A rail trolley's driven axle needs an end piece, welded into a 75 × 3 mm steel tube, that carries a sprocket, a bearing and a wheel. From the tube's end they sit as follows: sprocket, bore 35 with a 2.5 mm chamfer toward the tube, at 18 to 53 mm with a 10 × 8 × 28 key; bearing ring, bore 30, at 102.1 to 140.2 mm, its balls at 118 mm, locked by its own grub screws; wheel sleeve at 190 to 268 mm, bored 31 for its first 25 mm and then 25 behind a 1 mm chamfer, with an 8 × 7 × 36 key, followed by a 2 mm washer and a 10 mm M24 × 1.5 nut. It turns outdoors under 1,880 N of wheel load at 238 mm, 44 N m from side force and 144 N m of drive torque; 60 are made a year.

The bearing seat is the critical section: 1,880 N × 120 mm + 44 N m = 270 N m, which is 102 MPa on 30 mm. Weldable S355 carries that if the notches are gentle.

I turn the stub in one piece, 295 mm long. Its seats step down outward, 35, 30 and 25 mm, so every part slides on from the thread. A 30° slope with a 12 mm blend ends at the bearing's face; no sharp shoulder is needed, because the ring's screws locate it.

The wheel's shoulder lies at 215 mm, inside the sleeve's wide mouth. There the load's lever is only 23 mm, so the 25 mm seat sees 57 MPa.

At the tube, a 68.7 mm spigot enters 12 mm and backs a weld through the whole wall, across a 3 mm root gap and a bevel. A 75 mm collar stops the sprocket. Both keyways are milled on the same side.

The part in CadQuery (millimetres):

```python
"""Drive stub. z runs outward, toward the thread; the tube's end, from which the brief measures, lies at z = -68."""

import math
import cadquery as cq

BACK_Y = 680  # half of the 1360 back-to-back size for 1435 gauge
WHEEL_W = 100
WELL_DEEP = 28
SLEEVE_MOUTH = (31, 25)  # takes the stub's shoulder close under the rail's line, where it is bent least: diameter, depth
SLEEVE_FLANGE_T = 6
LEAD = 1  # lead-in chamfer of bores and shaft ends
RING_SHORT = 15.9
DECK_W = 1300
HEAVY_W = 40
EAR_Y = (DECK_W - HEAVY_W) / 2
AXLE_D = 75
AXLE_L = 1160
SPROCKET_ROOM = 68  # this stub is so much longer than the one at the axle's other end, and the tube shorter, which keeps chain and guard inboard of a check rail
SPIGOT_D, SPIGOT_L, COLLAR_L = 68.7, 12, 18
ROOT_GAP, WELD_BEVEL = 3, (AXLE_D - SPIGOT_D) / 2  # the groove is open down to the spigot, which backs a weld through the whole wall
SPIGOT_BORE = (60, SPIGOT_L + ROOT_GAP)
COLLAR_R, BLEND_R, SHOULDER_R = 2, 12, 0.8  # at the collar, behind the bearing, and at the wheel's seat
SPROCKET_SEAT, BEARING_SEAT, WHEEL_SEAT = 35, 30, 25
SEAT_PLAY = 0.02  # comes off each seat
THREAD_D = 24
THREAD_L = 17
CENTRE_DEEP, CENTRE_ANGLE = 4.5, 60  # centre hole in the shaft's end
THREAD_RELIEF, RELIEF_D = 3, 21.7
WHEEL_KEY, SPROCKET_KEY = (8, 7, 36, 4), (10, 8, 28, 5)  # DIN 6885 A: width, height, length, depth in the shaft
RING_AT = EAR_Y - RING_SHORT - AXLE_L / 2
WHEEL_AT = BACK_Y - AXLE_L / 2
SLEEVE_AT = WHEEL_AT + WELL_DEEP - SLEEVE_FLANGE_T
SHOULDER_AT = SLEEVE_AT + SLEEVE_MOUTH[1]
FACE_AT = WHEEL_AT + WHEEL_W
THREAD_AT = FACE_AT - 2
STUB_END = THREAD_AT + THREAD_L
SPROCKET_AT = COLLAR_L - SPROCKET_ROOM
WHEEL_KEY_AT, SPROCKET_KEY_AT = SHOULDER_AT + 26, SPROCKET_AT + 21


def shaft_keyway(key, shaft_d, at):
    """The pocket for a key, on the +x side of a shaft along z."""
    width, height, length, deep = key
    floor = cq.Plane(origin=(shaft_d / 2 - deep, 0, at), xDir=(0, 0, 1), normal=(1, 0, 0))
    return cq.Workplane(floor).slot2D(length, width).extrude(height)


def stub_corners(back):
    """Corners (radius, z, rounding) from the thread's end to the collar's rim; the collar lies so far back."""
    thread, wheel, bearing, body, edge = THREAD_D / 2, (WHEEL_SEAT - SEAT_PLAY) / 2, (BEARING_SEAT - SEAT_PLAY) / 2, (SPROCKET_SEAT - SEAT_PLAY) / 2, LEAD / 2
    slope = math.radians(30)
    foot = RING_AT - BLEND_R * math.tan(slope / 2)  # the blend ends at the bearing's face; its grub screws hold the axle sideways
    return [(thread - LEAD, STUB_END, 0), (thread, STUB_END - LEAD, 0), (thread, THREAD_AT, 0), (wheel, THREAD_AT - edge, 0),
            (wheel, SHOULDER_AT, SHOULDER_R), (bearing - edge, SHOULDER_AT, 0), (bearing, SHOULDER_AT - edge, 0),
            (bearing, foot, BLEND_R), (body, foot - (body - bearing) / math.tan(slope), 0), (body, COLLAR_L - back, COLLAR_R), (AXLE_D / 2, COLLAR_L - back, 0)]


def stub_body(back):
    corners, spigot, root, end = stub_corners(back), SPIGOT_D / 2, ROOT_GAP - back, -SPIGOT_L - back
    centre = [(0, STUB_END - CENTRE_DEEP), (CENTRE_DEEP * math.tan(math.radians(CENTRE_ANGLE / 2)), STUB_END)]
    bore, bore_end = SPIGOT_BORE[0] / 2, end + SPIGOT_BORE[1]
    points = [*centre, *[c[:2] for c in corners], (AXLE_D / 2, root + WELD_BEVEL), (spigot, root), (spigot, end + LEAD), (spigot - LEAD, end),
              (bore, end), (bore, bore_end), (0, bore_end)]
    profile = cq.Sketch().polygon([*points, points[0]])
    for r, z, rounding in corners:
        if rounding:
            profile = profile.reset().vertices(cq.selectors.NearestToPointSelector((r, z, 0))).fillet(rounding)
    relief = (
        cq.Workplane("XY", origin=(0, 0, THREAD_AT))  # the thread runs out here
        .circle(WHEEL_SEAT / 2)
        .circle(RELIEF_D / 2)
        .extrude(THREAD_RELIEF)
    )
    return (
        cq.Workplane("XZ")
        .placeSketch(profile.reset())
        .revolve(360, (0, 0, 0), (0, 1, 0))
        .cut(relief)
        .cut(shaft_keyway(WHEEL_KEY, WHEEL_SEAT, WHEEL_KEY_AT))
    )


result = stub_body(SPROCKET_ROOM).cut(shaft_keyway(SPROCKET_KEY, SPROCKET_SEAT, SPROCKET_KEY_AT))
```
